An oval cam bends a flexible ball bearing, and with it the rim of a strain wave gearhead's cup. The bearing is 4 mm wide with a 20.5 mm bore when round; it has to be lifted by 0.27 mm at two opposite ends and drawn in as much between them. A press fit would use up its running clearance. The cam floats by 0.1 mm each way on an 11 mm hub, and is driven from the front by an Oldham insert with two lugs in line, 3.985 mm wide and 1.4 deep, that reach 8 mm from the axis. The insert slides on the hub square to these lugs, so that the cam can float across them too. A 17 mm shim ring runs behind it. It turns at 2,000 rpm with up to 0.3 N m. Yearly need: 1,500, each matched to its gear set.

The lift sets the long half axis: 10.25 + 0.27 = 10.52 mm. The short one is 10.25 - 0.27 - 0.03 = 9.95, because the bearing is bonded on rather than pressed, and the 0.03 mm at the flat sides holds retaining compound.

C45 will do, since the balls roll on the bearing's own inner ring. Oval and slot are milled in one set-up on a turned slug, so the slot stays true to the oval. Each cam is then measured and graded for its set.

The 11.2 mm bore gives the 0.1 mm of float. The slot is 4 mm wide, 1.6 deep and 18.6 long, along the long axis, where the most metal lies beyond its ends: 1.2 mm. Its 1.3 mm corners start only at 8 mm from the axis, so the lugs bear on straight flanks. A 0.3 mm front chamfer leads the bearing on.

The part in CadQuery (millimetres):

```python
"""Cam."""

import cadquery as cq

EDGE = 0.3  # lead-in chamfers
BREAK = 0.2  # broken edges
LIFT = 0.27
FLEX_ID, FLEX_W = 20.5, 4
CAM_BOND = 0.03  # the cam's flat sides lie this far inside the bearing, for retaining compound
HUB_D = 11
FLOAT_D = HUB_D + 0.2  # cam and insert float 0.1 each way
SLOT_W = 4
CAM_SLOT_L, CAM_SLOT_DEPTH, CAM_SLOT_R = 18.6, 1.6, 1.3


def oval(d):
    """Half axes of a circle of this diameter, as the wave bends it."""
    return d / 2 + LIFT, d / 2 - LIFT


def cam_oval():
    major, minor = oval(FLEX_ID)
    return major, minor - CAM_BOND


bore = cq.Workplane("XY").circle(FLOAT_D / 2).extrude(FLEX_W)
slot = (
    cq.Workplane("XY")
    .rect(CAM_SLOT_L, SLOT_W)
    .extrude(CAM_SLOT_DEPTH)
    .edges("|Z")
    .fillet(CAM_SLOT_R)
)

cam = (
    cq.Workplane("XY")
    .ellipse(*cam_oval())
    .extrude(FLEX_W)
    .faces("<Z")
    .edges()
    .chamfer(EDGE)
    .cut(bore)
    .edges("%CIRCLE")
    .chamfer(BREAK)
    .cut(slot)
)

result = cam
```
